- Hangs a robot's rigid plastic arm under a steel crossbar.
- Datum: the shoulder's vertical axis at the arm's flat top; y runs along the forearm.
- Above: a crossbar 25 square, along x but skewed by 3.5°. It ends 28 outside the axis. Its height follows this part. Two pins of 3 mm at (±22, 0) set the arm's angle.
- Below: the arm has four M6 threads, 35 from the axis, on the diagonals. Screws with 12 mm washers come from above.
- The hand must be set 2.5 forward or back, to clear a screen.
- A round cap covers the joint: 47 inside radius, with hooks 38.5 from the axis at front, back and outer side.
- Somebody may lean on the hand with 150 N, 307 ahead of the axis.
- 240 a year.

Leaning on the hand gives 150 N × 0.307 m = 46 N m. The screws lie 49.5 apart along y, so each of a pair takes about 465 N.

A flat plate welded under the crossbar does it: S235, laser-cut, 6 thick. From the bar's edge to the screws is about 12 mm, and 15 with the arm set forward, so the plate bends with up to 14 N m. The bar backs 63 of its width, which makes some 37 MPa, where S235 yields at 235.

The four screw holes are slots, 6.6 wide, which let the arm move 2.5 each way along y. At either end of that travel the washers stay clear of the crossbar. Two 3 mm holes take the pins, which hold the angle while the plate is welded.

A square of 70 passes inside the cap's hooks. Its corners are rounded by 12, which brings them to 44.5 from the axis, inside the cap. It is powder coated with the mast.

CAD program (OpenSCAD, mm):

```openscad
// Arm plate.

$fn = 96;

ARM_SCREW_R = 35;
ARM_SCREW_ANGLES = [45, 135, 225, 315];
SPRING_PIN = [3, 1.8, 10];
ARM_PLATE = [70, 70];
ARM_PLATE_T = 6;
ARM_SLIDE = 2.5;
ARM_PINS = [[-22, 0], [22, 0]];
CLEAR_6 = 6.6;

// The point at that angle from the front, toward +x.
function around(radius, angle) = [radius * sin(angle), -radius * cos(angle)];

// Round holes at the points.
module holes(points, d) {
    for (p = points)
        translate(p) circle(d = d);
}

module slot(length, d) {
    hull()
        for (y = [-length / 2, length / 2])
            translate([0, y]) circle(d = d);
}

linear_extrude(ARM_PLATE_T)
    difference() {
        offset(r = 12) offset(delta = -12) square(ARM_PLATE, center = true);
        for (a = ARM_SCREW_ANGLES)
            translate(around(ARM_SCREW_R, a)) slot(2 * ARM_SLIDE, CLEAR_6);
        holes(ARM_PINS, SPRING_PIN[0]);
    }
```
